The forearm of a 6 kg robot carries the wrist and both its motors. All positions are from the wrist's pitch axis and the arm's middle plane.
- **Behind, at 372 mm:** an adapter with a 76 mm spigot, 3 mm high, twelve M5 threads on 106 mm and a 5 mm dowel.
- **At the wrist:** a head 100 mm wide over its hubs, which swings 130° either way and there reaches 83 mm behind the axis. On one side its reducer (62 mm body, twelve M3 on 72) seats at 68 mm; on the other a 78 mm bearing lies from 54 to 64 mm.
- **Motors:** two, 40 mm square and about 100 mm long, with belts to the pitch axis from 120 and 165 mm behind it, one on each side.
- **Outside:** a clip for the air hoses on the box's side, with one M5 screw; a 6 mm mastering pin into the head, 57 mm from the pitch axis; a 3 mm mastering key across the rear joint.

Four leads enter through the adapter, coil up inside and end in a rubber grommet made for a 72 mm bore. A crash puts about 700 N m of bending on the rear joint. Coolant mist; 400 a year.

This link hangs far out, so it is aluminium. Its tube, motor box and fork in one piece call for a cored A356 sand casting, which suits 400 a year.

A tube 85 mm outside with a 6.5 mm wall gives the leads their 72 mm bore. Its section modulus is 29 cm³, so 700 N m makes 24 MPa. The rear flange is 126 mm across and 14 mm thick, faced outside the tube for the screw heads.

The box is 103 mm wide and 170 mm high. The motors lie across it from opposite faces, so each belt has its own side; at 45 mm pitch they clear each other by 5 mm. Open recesses on both faces let motors and belts in and are closed by screwed covers.

The fork's inner bosses stand 106 mm apart, 3 mm clear of each hub. The reducer's and the bearing's seats are bored in one set-up, since both carry the same axis. Two gussets tie the box to the tube.

The part in build123d (millimetres):

```python
"""Forearm."""

import math
from functools import cache
from typing import NamedTuple
from build123d import *

UP, DOWN = 1, -1  # the side of its plane from which a feature is cut
ON_FLOOR = (Align.CENTER, Align.CENTER, Align.MIN)
PITCH = {3: 0.5, 4: 0.7, 5: 0.8, 6: 1.0, 8: 1.25, 10: 1.5, 12: 1.75, 16: 2.0}  # ISO coarse threads
CLEAR = {3: 3.4, 4: 4.5, 5: 5.5, 6: 6.6, 8: 9, 10: 11, 12: 13.5, 16: 18}  # clearance holes
POINT = math.tan(math.radians(20))  # a 140 degree drill's point, per mm of radius
LEAD_IN = 0.5  # chamfer at the mouth of each seat
STOCK = 3  # machining stock on castings
MASTER_PIN, MASTER_KEY = 6, 3  # each axis is mastered by a pin through two holes, or a key in two slots, across its joint


class Holes(NamedTuple):
    """Like holes in one face. kind: through, blind, tapped, tapped through or reamed."""

    plane: Plane
    side: int
    spots: list
    d: float
    depth: float
    kind: str = "through"
    sink: tuple = (0, 0)  # counterbore: diameter, depth
    fine: float = 0  # pitch of a fine thread
    lead: float = 0  # chamfer at the mouth

    @property
    def pitch(self):
        return self.fine or PITCH[self.d]

    @property
    def core(self):
        return round(self.d - self.pitch, 1)

    @property
    def drilled(self):
        return self.depth + {"tapped": 2 * self.pitch if "tapped" in self.kind else 0, "reamed": 1}.get(self.kind, 0)


class Seat(NamedTuple):
    """A stepped bore: (diameter, depth from the face) for each step, widest first."""

    plane: Plane
    side: int
    steps: list
    spot: tuple = (0, 0)


class Flat(NamedTuple):
    """A machined face: all that stands over it within size (a diameter, or length, width and corner) is cut away."""

    plane: Plane
    side: int
    size: tuple
    spot: tuple = (0, 0)
    over: float = 12


def polar(radius, angle):
    return radius * math.cos(math.radians(angle)), radius * math.sin(math.radians(angle))


def circle(pcd, count, start=0):
    return [polar(pcd / 2, start + k * 360 / count) for k in range(count)]


def corners(dx, dy, centre=(0, 0)):
    return [(centre[0] + i * dx / 2, centre[1] + j * dy / 2) for i, j in ((1, 1), (-1, 1), (-1, -1), (1, -1))]


def at_x(x):
    return Plane.YZ.offset(x)


def at_z(z):
    return Plane.XY.offset(z)


def mouth(feature, spot):
    """Where a feature starts; z points out of the metal."""
    return feature.plane.location * Pos(*spot) * Rot(0 if feature.side == UP else 180, 0, 0)


def turned(*outline, corner=()):
    """A body of revolution about z from (radius, height) points; corner: (index, radius) of those that are rounded."""
    with BuildPart() as part:
        with BuildSketch(Plane.XZ) as half:
            Polygon(*outline, align=None)
            for index, radius in corner:
                fillet(half.vertices().sort_by_distance(outline[index])[0], radius)
        revolve(axis=Axis.Z)
    return part.part


def drafted(outline, *levels):
    """A prism with draft: outline(inset) is its section at each (height, inset)."""
    with BuildPart() as part:
        loft([Pos(0, 0, z) * outline(inset) for z, inset in levels], ruled=True)
    return part.part


def panel(length, width, corner, centre=(0, 0)):
    """A rounded rectangle, as an outline for drafted()."""

    def outline(inset):
        with BuildSketch() as sketch:
            with Locations(centre):
                RectangleRounded(length - 2 * inset, width - 2 * inset, max(corner - inset, 1))
        return sketch.sketch

    return outline


def drill(*patterns):
    for holes in patterns:
        r, (sink, sunk) = holes.d / 2, holes.sink
        top = [(0, 6), (sink / 2, 6), (sink / 2, -sunk), (r, -sunk)] if sink else [(0, 0.5), (r, 0.5)]
        if holes.lead:
            top = [(0, 0.5), (r + holes.lead + 0.5, 0.5), (r, -holes.lead)]
        if holes.kind == "tapped":
            core = holes.core / 2
            foot = [(r, -holes.depth), (core, -holes.depth), (core, -holes.drilled), (0, -holes.drilled - core * POINT)]
        elif holes.kind in ("blind", "reamed"):
            foot = [(r, -holes.drilled), (0, -holes.drilled - r * POINT)]
        else:
            foot = [(r, -holes.depth - 0.5), (0, -holes.depth - 0.5)]
        with Locations(*(mouth(holes, spot) for spot in holes.spots)):
            add(turned(*top, *foot), mode=Mode.SUBTRACT)


def bore(*seats):
    for seat in seats:
        outline, z = [(0, 1), (seat.steps[0][0] / 2 + LEAD_IN, 1)], 0
        for d, depth in seat.steps:
            outline += [(d / 2 + LEAD_IN, z), (d / 2, z - LEAD_IN), (d / 2, -depth)]
            z = -depth
        with Locations(mouth(seat, seat.spot)):
            add(turned(*dict.fromkeys(outline), (0, z)), mode=Mode.SUBTRACT)


def face_off(*flats):
    for flat in flats:
        with BuildSketch(Plane(mouth(flat, flat.spot))) as area:
            RectangleRounded(*flat.size) if len(flat.size) > 1 else Circle(flat.size[0] / 2)
        extrude(area.sketch, amount=flat.over, mode=Mode.SUBTRACT)


def master_slot(plane, side, spot, length, depth):
    """A slot for the mastering key, along x of the plane of its floor."""
    return Flat(plane, side, (length, MASTER_KEY, MASTER_KEY / 2 - 0.01), spot, depth + 1)


def rod(d, z0, z1, spot=(0, 0), mode=Mode.ADD):
    with Locations((*spot, min(z0, z1))):
        Cylinder(d / 2, abs(z1 - z0), align=ON_FLOOR, mode=mode)


FOREARM_LENGTH = 665  # J3 to J5
ALONG_X = Plane.YZ.location  # lays a round piece's z along a link's x


class StrainWave(NamedTuple):
    """A strain wave unit with its crossed roller bearing. Its flange lies on z = 0, the output looks to +z."""

    flange_d: float
    flange: float
    pcd: float
    screw: int
    front_d: float
    back_d: float
    back: float  # length of the body behind the flange
    output_z: float
    output_d: float
    proud: float  # of the output, over the housing
    output_circles: tuple  # (circle, count, first angle, thread)
    input_d: float
    input_length: float  # behind the flange
    bore: float
    grams: int


J4_UNIT = StrainWave(115, 9, 102, 4, 90, 90, 27.5, 21, 76, 3, ((57, 12, 0, 4),), 42, 33.5, 29, 2100)
WRIST_UNIT = StrainWave(80, 7, 72, 3, 62, 50, 4, 29, 50, 5, ((26, 6, 0, 4), (39, 8, 22.5, 3)), 8, 34, 0, 680)
UNIT_SCREWS = 12


def unit_spots(unit):
    return circle(unit.pcd, UNIT_SCREWS, 15)


BELT_PITCH = 3
SMALL_TEETH = 30
J5_BELT = 110
J6_BELT = 140


def pitch_radius(teeth):
    return teeth * BELT_PITCH / (2 * math.pi)


def centre_distance(belt, first, second):
    r1, r2 = pitch_radius(first), pitch_radius(second)
    free = belt * BELT_PITCH - math.pi * (r1 + r2)
    return (free + math.sqrt(free**2 - 8 * (r1 - r2) ** 2)) / 4


CHEEK_BEARING = (60, 78, 10)
DRAFT = 0.019  # a little over one degree
J4_SEAT_X = 262
ADAPTER_X = J4_SEAT_X + J4_UNIT.output_z
ADAPTER = 10
FOREARM_BORE, ADAPTER_SPIGOT, FOREARM_SPOTS, FOREARM_DOWEL_SPOT = 76, 3, circle(106, 12), [polar(45, 15)]
ADAPTER_DOWEL = Holes(at_z(ADAPTER), UP, FOREARM_DOWEL_SPOT, 5, 6, "reamed")
FOREARM_BACK, FOREARM_FLANGE, FOREARM_FLANGE_D = ADAPTER_X + ADAPTER - FOREARM_LENGTH, 14, 126
SCREW_LAND_D = 88  # outside this, the flange is faced for the screws' heads; the cut runs out bluntly in the cast fillet
FOREARM_TUBE, FOREARM_WALL = 85, 6.5
WRIST_BACK, WRIST_HALF, WRIST_CORNER, NEAR_FACE, FAR_FACE = -205, 51.5, 3, 100, -70
FORK_ROOT, FORK_HALF, CHEEK_BOSS = -86, 58, 53
GUSSET_Y, GUSSET, GUSSET_LINE = 25, 8, [(-250, 24), (-203, 76), (-203, 24)]
NEAR_FLOOR, FAR_FLOOR, LEDGE, RECESS_HALF, WINDOW_HALF = 83, -63, 10, 40.5, 27
RECESS_BACK, FAR_RECESS_END, WINDOW_X = -195, -132, (-190, -92)
HEAD_HALF, HEAD_RECESS = 50, 4
J5_MASTER_SPOT, J5_MASTER_EAR, BELT_CHANNEL = polar(57, 55), 22, (36, 2)  # the channel is for the J6 belt
J5_FLANGE_Z = HEAD_HALF - HEAD_RECESS + WRIST_UNIT.output_z  # the back of the J5 reducer's flange
J5_MOTOR_X, J6_MOTOR_X = -centre_distance(J5_BELT, SMALL_TEETH, SMALL_TEETH), -centre_distance(J6_BELT, SMALL_TEETH, SMALL_TEETH)
MOTOR_PLATE_SPOTS = corners(20, 67)
COVER_LINE = 45  # the cover's screws, from its middle line
COVER_SPOTS = [(x, y) for x in (-196, -96, 0) for y in (-COVER_LINE, COVER_LINE)] + [(COVER_LINE, 0)]
FOREARM_FLATS = {
    "flange": Flat(at_x(FOREARM_BACK), DOWN, (160,)),
    "near": Flat(at_z(NEAR_FACE), UP, (300, 140, 10), (-76, 0)),
    "far": Flat(at_z(FAR_FACE), DOWN, (300, 140, 10), (-76, 0)),
    "far floor": Flat(at_z(FAR_FLOOR), DOWN, (FAR_RECESS_END - RECESS_BACK, 2 * RECESS_HALF, 6.5), ((FAR_RECESS_END + RECESS_BACK) / 2, 0)),
    "near floor": Flat(at_z(NEAR_FLOOR), UP, (-RECESS_BACK, 2 * RECESS_HALF, 6.5), (RECESS_BACK / 2 + 6, 0), NEAR_FACE - NEAR_FLOOR + 5),
    "belt": Flat(at_z(FAR_FACE + BELT_CHANNEL[1]), DOWN, (84, BELT_CHANNEL[0], 6.5), (-64, 0)),
    "key": master_slot(at_z(2 - FOREARM_FLANGE_D / 2), DOWN, (FOREARM_BACK + FOREARM_FLANGE / 2, 0), FOREARM_FLANGE + 14, 2),
}
FOREARM_SEATS = {
    "flange": Seat(at_x(FOREARM_BACK), DOWN, [(FOREARM_BORE, ADAPTER_SPIGOT + 2)]),
    "near": Seat(at_z(NEAR_FACE), UP, [(2 * RECESS_HALF + 0.5, NEAR_FACE - J5_FLANGE_Z + WRIST_UNIT.flange), (WRIST_UNIT.front_d, NEAR_FACE - CHEEK_BOSS + 1)]),
    "far": Seat(at_z(FAR_FACE), DOWN, [(CHEEK_BEARING[1], -FAR_FACE - CHEEK_BOSS + 1)]),
}
FOREARM_HOLES = Holes(at_x(FOREARM_BACK), DOWN, FOREARM_SPOTS, CLEAR[5], FOREARM_FLANGE)
FOREARM_DOWEL = Holes(at_x(FOREARM_BACK), DOWN, FOREARM_DOWEL_SPOT, ADAPTER_DOWEL.d + 0.1, 7, "reamed")  # the pin is tight in the adapter
CHEEK_MASTER = Holes(at_z(FAR_FACE), DOWN, [J5_MASTER_SPOT], MASTER_PIN, -FAR_FACE - FORK_HALF)
J5_CASE_THREADS = Holes(at_z(J5_FLANGE_Z - WRIST_UNIT.flange), UP, unit_spots(WRIST_UNIT), 3, 6.5, "tapped")
COVER_THREADS = [Holes(at_z(NEAR_FACE), UP, COVER_SPOTS, 4, 9, "tapped"), Holes(at_z(FAR_FACE), DOWN, COVER_SPOTS, 4, 9, "tapped")]
PLATE_THREADS = [
    Holes(at_z(NEAR_FLOOR), UP, [(x + J5_MOTOR_X, y) for x, y in MOTOR_PLATE_SPOTS], 4, LEDGE, "tapped through"),
    Holes(at_z(FAR_FLOOR), DOWN, [(x + J6_MOTOR_X, y) for x, y in MOTOR_PLATE_SPOTS], 4, LEDGE, "tapped through"),
]
WRIST_SIDE = Plane((0, WRIST_HALF, 0), x_dir=(1, 0, 0), z_dir=(0, 1, -DRAFT))
WRIST_CLIP_THREAD = Holes(WRIST_SIDE, UP, [(-186, 46)], 5, FOREARM_WALL + 0.5, "tapped through")


def wrist_outline(inset):
    """Square at the back and round about J5."""
    half, back = WRIST_HALF - inset, WRIST_BACK + inset
    with BuildSketch() as outline:
        with BuildLine():
            FilletPolyline((0, half), (back, half), (back, -half), (0, -half), radius=WRIST_CORNER)
            ThreePointArc((0, -half), (half, 0), (0, half))
        make_face()
    return outline.sketch


@cache
def forearm_skin():
    back, front, r, tube = FOREARM_BACK - STOCK, FOREARM_BACK + FOREARM_FLANGE + 2, FOREARM_FLANGE_D / 2, FOREARM_TUBE / 2
    with BuildPart() as skin:
        add(drafted(wrist_outline, *[(z, DRAFT * abs(z)) for z in (FAR_FACE - STOCK, 0, NEAR_FACE + STOCK)]))
        with Locations(ALONG_X):
            add(turned((0, back - 1.5), (r, back), (r, front - 0.5), (tube, front + 3), (tube, WRIST_BACK + 5), (0, WRIST_BACK + 5), corner=[(2, 2), (3, 4)]))
        with Locations(0.93 * Vector(J5_MASTER_SPOT) + (0, 0, FAR_FACE - STOCK)):
            Cone(J5_MASTER_EAR / 2, J5_MASTER_EAR / 2 + 0.5, STOCK - FAR_FACE - FORK_HALF, align=ON_FLOOR)
        for y in (-GUSSET_Y, GUSSET_Y):
            loft([Face(Wire.make_polygon([(x, y + way * (GUSSET / 2 + DRAFT * (76 - z)), z) for x, z in GUSSET_LINE])) for way in (-1, 1)])
    return skin.part


@cache
def fork_gap():
    with BuildPart() as gap:
        with Locations((FORK_ROOT, 0, 0)):
            Box(170, 3 * WRIST_HALF, 2 * FORK_HALF, align=(Align.MIN, Align.CENTER, Align.CENTER))
        fillet(gap.edges().filter_by(Axis.Y).group_by(Axis.X)[0], 3)
        for way in (-1, 1):
            add(turned((0, way * CHEEK_BOSS), (44, way * CHEEK_BOSS), (46, way * (FORK_HALF + 1)), (0, way * (FORK_HALF + 1))), mode=Mode.SUBTRACT)
    return gap.part


@cache
def forearm_room():
    (x0, x1), low, high = WINDOW_X, FAR_FLOOR + LEDGE, NEAR_FLOOR - LEDGE
    with BuildPart() as room:
        with Locations((x1, 0, low)):
            Box(x1 - WRIST_BACK - FOREARM_WALL - 1, 2 * (WRIST_HALF - FOREARM_WALL - 1), high - low, align=(Align.MAX, Align.CENTER, Align.MIN))
        fillet(room.edges(), 5)
        with Locations(ALONG_X):
            add(turned((0, FOREARM_BACK - 15), (FOREARM_TUBE / 2 - FOREARM_WALL, FOREARM_BACK - 15), (FOREARM_TUBE / 2 - FOREARM_WALL, x0), (0, x0)))
        extrude(Pos(0, 0, FAR_FACE - 10) * panel(x1 - x0 - 1, 2 * WINDOW_HALF, 4, ((x0 + x1 - 1) / 2, 0))(0), amount=NEAR_FACE - FAR_FACE + 20)
        extrude(Pos(0, 0, NEAR_FLOOR + STOCK) * wrist_outline(WRIST_HALF - RECESS_HALF + STOCK + 5), amount=NEAR_FACE - NEAR_FLOOR + 7)
        rod(WRIST_UNIT.front_d - 2 * STOCK, 0, NEAR_FACE + 10)
        rod(CHEEK_BEARING[1] - 2 * STOCK, FAR_FACE - 10, 0)
        add(fork_gap())
    return room.part


@cache
def forearm_casting():
    with BuildPart() as casting:
        add(forearm_skin())
        add(forearm_room(), mode=Mode.SUBTRACT)
    return casting.part


@cache
def make_forearm():
    with BuildPart() as forearm:
        add(forearm_casting())
        face_off(*FOREARM_FLATS.values())
        with BuildSketch(at_x(FOREARM_BACK + FOREARM_FLANGE)):
            Circle(FOREARM_FLANGE_D)
            Circle(SCREW_LAND_D / 2, mode=Mode.SUBTRACT)
        extrude(amount=6, mode=Mode.SUBTRACT)
        bore(*FOREARM_SEATS.values())
        drill(FOREARM_HOLES, FOREARM_DOWEL, CHEEK_MASTER, J5_CASE_THREADS, *COVER_THREADS, *PLATE_THREADS, WRIST_CLIP_THREAD)
    return forearm.part


result = make_forearm()
```
